- The inner half of a two-piece track sprocket. It takes the drive from a metal hexagon and turns one of two tooth rings.
- Datum: outer end of the hexagon, measured outward along the axle.
- Hexagon: 12 mm across flats, from -10 to 0. A 6.5 mm pilot continues outward to +4 mm, through the floors of both halves. The hub screw draws its washer down on the pilot's end, which keeps the wheel on.
- Track: 8 mm pitch, 20 teeth, round barrels of 3.5 mm. The teeth enter windows centred at -8.3 mm and 3.6 mm wide at the narrowest. A bridge crosses each window 1.5 mm outside the line of the pins.
- Outer half: a tube of 13.25 mm whose end sits at +2 mm, with two opposite keys 1.6 mm wide, each in line with one of its 20 teeth. It widens outward by 1 degree a side and is never taken off again.
- Torque 0.4 N m, reversing, without rattle.
- Indoors; 6,000 a year.

Twenty shaped teeth and a hexagon socket at 6,000 a year call for moulding, and ABS can be cemented to the other half. The ring is 2.6 mm thick, which leaves 0.5 mm each side in the window.

Tooth height is set by the bridge. Midway between two pins its underside runs at 25.26 + 1.5 = 26.76 mm radius. The barrels can sink 0.1 mm into their seats, so a tip radius of 26.4 mm still clears it by 0.26 mm.

A 1.6 mm disc joins ring and hub, stiffened by six ribs of 1.2 mm. The socket is 12.2 mm across flats so that it slides on. Two crush ribs on each flat then take up the play, so the drive does not rattle when it reverses.

Beyond a 2 mm floor stands a 4 mm collar. It centres the outer half's tube with a thin gap for cement, and two notches take its keys, so the tooth rings stay in line.

CAD program (build123d, mm):

```python
"""Inner sprocket. Z = 0 is the outer face of the tooth ring, and Z points outward; the brief's datum, the outer end of the hexagon, is at Z = 7."""

from math import cos, hypot, radians, sin, sqrt, tan
from build123d import *

LEAD_IN = 0.3
DRAFT, WALL, RIB, ROOT_R, FIT = 1, 1.6, 1.2, 0.6, 0.1  # of the mouldings
SHUT_OFF, CORE_DRAFT = 3, 0.5  # draft where steel shuts on steel, and on core pins
SLIP, CEMENT_GAP = 0.2, 0.1  # play across a moulded seat, and across a cemented one
CRUSH_R, CRUSH, CRUSH_TIP = 0.3, 0.04, 0.8  # crush ribs in a seat: radius, how far they are flattened, lead-in
WIDTH = 175
PITCH = 8
TEETH = 20
TOOTH_ANGLE = 360 / TEETH
PITCH_R = PITCH / 2 / sin(radians(TOOTH_ANGLE / 2))
EDGE_X = WIDTH / 2  # outer edge of a track
FINGER_FIRST, FINGER_PITCH = 6.5, 10
FINGERS = [FINGER_FIRST + i * FINGER_PITCH for i in range(4)]
WINDOW_X = FINGERS[2] + FINGER_PITCH / 2
FRAME_W = 86
LEG_OUT = FRAME_W / 2
HUB_GAP = 1.3
HEX_END = 20
HEX_AF = 12
PILOT_D, FLOOR_T = 6.5, 2  # a pilot passes the floors of both sprocket halves and takes the hub screw's clamp
COUPLING_X = LEG_OUT + HUB_GAP
HEX_END_X = COUPLING_X + HEX_END
RING_T, RING_X = 2.6, EDGE_X - 0.2
TIP_R, SEAT_R, FLANK, TIP_ROUND = 27.8, 1.85, 28, 0.6
HUB_SUNK = 3.7
HUB_BORE = 10.6
COLLAR_L, KEY_W, HEX_RIB_OFF, HEX_RIB_L = 4, 1.6, 2.4, 6
INNER_TIP_R, INNER_RIM_R, RIBS = 26.4, 21.5, 6
INNER_RING_X = EDGE_X - WINDOW_X + RING_T / 2
JOINT_X = HEX_END_X + FLOOR_T  # where the halves meet
TUBE_R, PILOT_HOLE = HUB_BORE / 2 + WALL, PILOT_D + SLIP
UP = (Align.CENTER, Align.CENTER, Align.MIN)
DOWN = (Align.CENTER, Align.CENTER, Align.MAX)
STANDING = (Align.CENTER, Align.MIN)
FLIP = Rot(180, 0, 0)
SLOPE, CORE_SLOPE, SHUT_SLOPE = (tan(radians(angle)) for angle in (DRAFT, CORE_DRAFT, SHUT_OFF))


def half_section(*corners):
    """A section for revolving, from (radius, z) corners; a third number rounds the corner."""
    with BuildSketch(Plane.XZ) as section:
        with BuildLine():
            Polyline(*[corner[:2] for corner in corners], close=True)
        make_face()
        for r, z, rounding in (corner for corner in corners if len(corner) == 3):
            fillet(section.vertices().sort_by_distance((r, z, 0))[0], rounding)
    return section.sketch


def crush_rib(length):
    """It stands on Z = 0, mostly sunk in the wall of a seat."""
    with BuildPart(mode=Mode.PRIVATE) as rib:
        revolve(half_section((0, 0), (CRUSH_R, 0), (CRUSH_R, length - CRUSH_TIP), (FIT / 2, length), (0, length)), Axis.Z)
    return rib.part


def tooth_ring(tip_r):
    """Outline with a tooth on the X axis, and seats for the links' barrels."""
    flank = radians(FLANK)
    with BuildSketch() as gap:
        with BuildLine():
            foot = Vector(PITCH_R - SEAT_R * sin(flank), SEAT_R * cos(flank))
            head = foot + Vector(cos(flank), sin(flank)) * PITCH / 2
            ThreePointArc(foot, (PITCH_R - SEAT_R, 0), (foot.X, -foot.Y))
            Polyline(foot, head, (head.X, -head.Y), (foot.X, -foot.Y))
        make_face()
    with BuildSketch() as ring:
        Circle(tip_r)
        with PolarLocations(0, TEETH, TOOTH_ANGLE / 2):
            add(gap.sketch, mode=Mode.SUBTRACT)
        fillet([v for v in ring.vertices() if hypot(v.X, v.Y) > tip_r - FIT and abs(v.Y) > FIT], TIP_ROUND)
    return ring.sketch


TUBE_FOOT_R = TUBE_R - SLOPE * (RING_X - HUB_SUNK - WALL - JOINT_X)

floor, top, web = HEX_END_X - INNER_RING_X, JOINT_X - INNER_RING_X, WALL - RING_T
rise, seat = top + COLLAR_L, TUBE_FOOT_R + CEMENT_GAP / 2
hub_r = (HEX_AF + SLIP) / sqrt(3) + WALL
hub_foot_r, mouth = hub_r + SLOPE * (rise - web), seat + SLOPE * COLLAR_L
grip = crush_rib(HEX_RIB_L)
with BuildPart() as wheel:
    extrude(tooth_ring(INNER_TIP_R), amount=-RING_T)
    Cylinder(INNER_RIM_R, RING_T, align=DOWN, mode=Mode.SUBTRACT)
    revolve(half_section(
        (PILOT_HOLE / 2, -RING_T), (INNER_RIM_R, -RING_T), (INNER_RIM_R, 0), (INNER_RIM_R + web, web, ROOT_R), (hub_foot_r, web, ROOT_R),
        (hub_r, rise), (mouth + LEAD_IN, rise), (mouth, rise - LEAD_IN), (seat, top), (PILOT_HOLE / 2, top)), Axis.Z)
    with BuildPart(mode=Mode.PRIVATE) as rib:
        with BuildSketch(Plane.XZ):
            Polygon((hub_r - LEAD_IN, web), (INNER_RIM_R - WALL, web), (hub_r - LEAD_IN, floor), align=None)
        extrude(amount=WALL, both=True)
        with BuildSketch(Plane.YZ), Locations((0, web)):
            Trapezoid(RIB, top - web, 90 - DRAFT / 2, align=STANDING)
        extrude(amount=TIP_R, mode=Mode.INTERSECT)
    with PolarLocations(0, RIBS, 30):
        add(rib.part)
    # Socket for the coupling's hexagon; two crush ribs on each flat take up its play
    with BuildSketch(Plane.XY.offset(floor)):
        RegularPolygon((HEX_AF + SLIP) / 2, 6, major_radius=False, rotation=30)
    extrude(amount=-RING_T - floor, taper=-CORE_DRAFT, mode=Mode.SUBTRACT)
    with PolarLocations(HEX_AF / 2 - CRUSH + CRUSH_R, 6), Locations(*[Pos(0, s * HEX_RIB_OFF, floor) * FLIP for s in (1, -1)]):
        add(grip)
    with Locations((0, 0, -RING_T)):
        Cone(hub_r - RIB, HEX_AF / 2, hub_r - RIB - HEX_AF / 2, align=UP, mode=Mode.SUBTRACT)
    # Notches for the outer half's keys
    with BuildSketch(Plane.XY.offset(top)):
        Rectangle(2 * hub_foot_r, KEY_W + CEMENT_GAP)
    extrude(amount=COLLAR_L, taper=-DRAFT, mode=Mode.SUBTRACT)

result = wheel.part
```
